Please draw the adjustable link between an actuator's push rod and its aluminium fork. Datum is the push rod's front face.

Behind the datum is an M8 tapped hole, 18 mm deep. The link normally grips 14 mm of it and must adjust 3 mm in and 6 mm out, keeping at least 8 mm of thread. A 5 mm jam nut locks it against the datum face.

The fork's back face lies 44 mm ahead. Its base is 8 mm thick with a 6.1 mm hole, and the joint there is permanent. A crank turns inside the fork, so nothing may stand more than 2 mm above the base on that side.

It pushes with up to 839 N and is pulled with 450 N. Plant-room air. 4,000 a year.

I turn the link from 8 mm bright bar, so the plain middle needs no cutting. The steel is a cold-forming bolt grade, because one end has to be riveted. It is zinc plated.

From shoulder to tip it measures 58 mm: 44 mm to the push rod and 14 mm of grip. The thread is 23 mm long. Screwed fully in, 17 mm of grip and the 5 mm nut use 22 mm of that. Set 6 mm out, 8 mm of grip remains.

The fork end is a 6 mm tenon through the base. Pushing, the shoulder bears on about 21 mm² of aluminium, 839 / 21 = 40 MPa. Pulling, the riveted head carries the load: 450 N over π × 6 × 1.5 mm is 16 MPa in shear. The head is 8.4 mm across and 1.5 mm high, which keeps it out of the crank's way. Before riveting the tenon is 10.8 mm long.

The part in build123d (millimetres):

```python
"""Link rod. Threaded link; z = 0 is the shoulder on which the clevis (the fork) is riveted, 44 mm ahead of the push rod's front face.
+z points to the push rod. Only ROD_FRONT, LINK_END and CLEVIS_Z are counted from elsewhere: the actuator's front face, minus being ahead of it."""

from build123d import *

BASE = (Align.CENTER, Align.CENTER, Align.MIN)
HANG = (Align.CENTER, Align.CENTER, Align.MAX)
ROD_FRONT = -29
LINK_D = 8
LINK_CHAMFER = 0.8
LINK_GRIP = 14  # thread in the push rod
LINK_END = ROD_FRONT + LINK_GRIP
TENON_D, TENON_L = 6, 10.8  # before it is riveted over
RIVET_D, RIVET_H, RIVET_EDGE_R = 8.4, 1.5, 0.8
CLEVIS_Z = -73  # back of the clevis's hub
CLEVIS_BASE_T = 8
LINK_L = LINK_END - CLEVIS_Z
riveted = True

with BuildPart() as link:
    Cylinder(LINK_D / 2, LINK_L, align=BASE)
    chamfer(link.edges().sort_by(Axis.Z)[-1], LINK_CHAMFER)
    Cylinder(TENON_D / 2, CLEVIS_BASE_T if riveted else TENON_L, align=HANG)
    if riveted:
        with Locations((0, 0, -CLEVIS_BASE_T)):
            Cylinder(RIVET_D / 2, RIVET_H, align=HANG)
        fillet(link.edges().sort_by(Axis.Z)[0], RIVET_EDGE_R)

result = link.part
```
